Design the plate that holds a small belt-drive motor and lets the belt be tensioned. Datum: the motor's shaft, with x along the belt and y across it.

The motor is 42 mm in diameter, 66 mm long, and weighs 0.34 kg. Its face has a pilot 17.5 mm across and 4.5 mm high, and two M4 threads at y ±14.5. The plate rests on two 10 mm round posts at y ±31, each taking an M5 screw from the motor's side. The motor must be able to move at least 3 mm each way along x.

The belt pulley, 32.5 mm across its flanges, turns 3.5 mm from the plate on the side away from the motor. Shocks reach 10 g. Two of these are needed, for one robot a year.

Everything the motor needs lies in one plane, so this is a flat laser-cut plate: 6061-T6, 3 mm thick, 40 × 80 mm with 6 mm corners.

Two slots at y ±31 run along the belt. They are 5.5 mm wide with 8 mm between end centres, which gives 4 mm of travel each way. Heavy washers, 15 mm across, bridge them and still clear the motor's can by 2.5 mm.

A 17.8 mm hole locates the motor on its pilot, so the two 4.5 mm screw holes need not. The M4 heads face the pulley and lie partly behind its flange. Button heads, 2.2 mm high, leave 1.3 mm there.

At 10 g the motor pulls with 33 N, 33 mm from the plate: 1.1 N·m. Shared between the two posts, that bends the narrowest section, beside the pilot hole, to about 17 MPa.

The model, in CadQuery:

```python
"""Motor mount."""

import cadquery as cq

CLEAR = {3: 3.4, 4: 4.5, 5: 5.5, 6: 6.6}
RS775_PILOT = 17.5
RS775_BOLTS = 29
MOUNT_T = 3
MOUNT_L = 80
MOUNT_W = 40
MOUNT_BOLTS = 62
MOUNT_SLOT = 8


def either_side(span):
    return [(0, -span / 2), (0, span / 2)]


def make_motor_mount():
    """The belt runs along X; the slots let it be tensioned."""
    return (
        cq.Workplane("XY")
        .box(MOUNT_W, MOUNT_L, MOUNT_T, centered=(True, True, False))
        .edges("|Z")
        .fillet(6)
        .faces(">Z")
        .workplane(origin=(0, 0, 0))
        .tag("top")
        .pushPoints(either_side(MOUNT_BOLTS))
        .slot2D(MOUNT_SLOT + CLEAR[5], CLEAR[5])
        .cutThruAll()
        .workplaneFromTagged("top")
        .hole(RS775_PILOT + 0.3)
        .workplaneFromTagged("top")
        .pushPoints(either_side(RS775_BOLTS))
        .hole(CLEAR[4])
    )


result = make_motor_mount()
```
